Two 3 mm steel plates make up the base of a hospital robot, and this part holds them apart and parallel. The lower plate carries the drive wheels; the upper one carries the castors and the mast.

The facing sides of the plates are 45 mm apart. Both have 5.5 mm holes in line at six places: x ±68 at y -50, x ±68 at y 24, and x ±56 at y 121, from the mast's axis. One part goes at each. The upper plate must come off for service from above, with the lower one left in place. Each part sees up to 100 N along its axis, pulling or pushing, and about 12 N sideways when a castor hits a door sill. It lives indoors under a cover, with some damp from floor cleaning. Make 900 a year.

A plain round spacer with a thread in each end does this, and either plate then unscrews on its own. I cut it from 10 mm bright free-cutting steel bar, faced to 45 mm, since the six lengths set how parallel the plates are. Zinc plating covers the damp.

The thread and the seat settle the diameter, not the load. M5 suits the 5.5 mm holes, and 10 mm leaves 2.5 mm of wall round it. 100 N over that 59 mm² ring is under 2 MPa, and 12 N sideways adds about 3 MPa. The end face, 9 mm across inside its 0.5 mm chamfer, still seats all round the hole.

Each thread is 12 mm deep with 2.5 mm of drill run-out, so 16 mm of solid bar remains in the middle. Both ends are alike, so it can't go in upside down.

The part in OpenSCAD (millimetres):

```openscad
// Pillar.

$fn = 96;

eps = 0.01;

TAP_DRILL = 4.2;  // for M5
RUN_OUT = 2.5;
LEAD_IN = 0.5;
PAN_Z = 22;
PAN_T = 3;
PAN_TOP = PAN_Z + PAN_T;
CASTOR_H = 70;
DECK_Z = CASTOR_H;
PILLAR_D = 10;
PILLAR_L = DECK_Z - PAN_TOP;
PILLAR_THREAD = 5;
ROD_TAP = 12;

// A blind hole below the origin.
module drill(d, depth) {
    translate([0, 0, -depth])
        cylinder(d = d, h = depth + eps);
}

// Blind thread, with the tap drill's run-out.
module tapped(d, depth) {
    drill(d, depth);
    drill(TAP_DRILL, depth + RUN_OUT);
}

// A round bar with chamfered ends.
module rod(d, length) {
    rotate_extrude()
        polygon([
            [0, 0],
            [d / 2 - LEAD_IN, 0],
            [d / 2, LEAD_IN],
            [d / 2, length - LEAD_IN],
            [d / 2 - LEAD_IN, length],
            [0, length]
        ]);
}

module tapped_rod(d, length, thread) {
    difference() {
        rod(d, length);
        translate([0, 0, length])
            tapped(thread, ROD_TAP);
        mirror([0, 0, 1])
            tapped(thread, ROD_TAP);
    }
}

tapped_rod(PILLAR_D, PILLAR_L, PILLAR_THREAD);
```
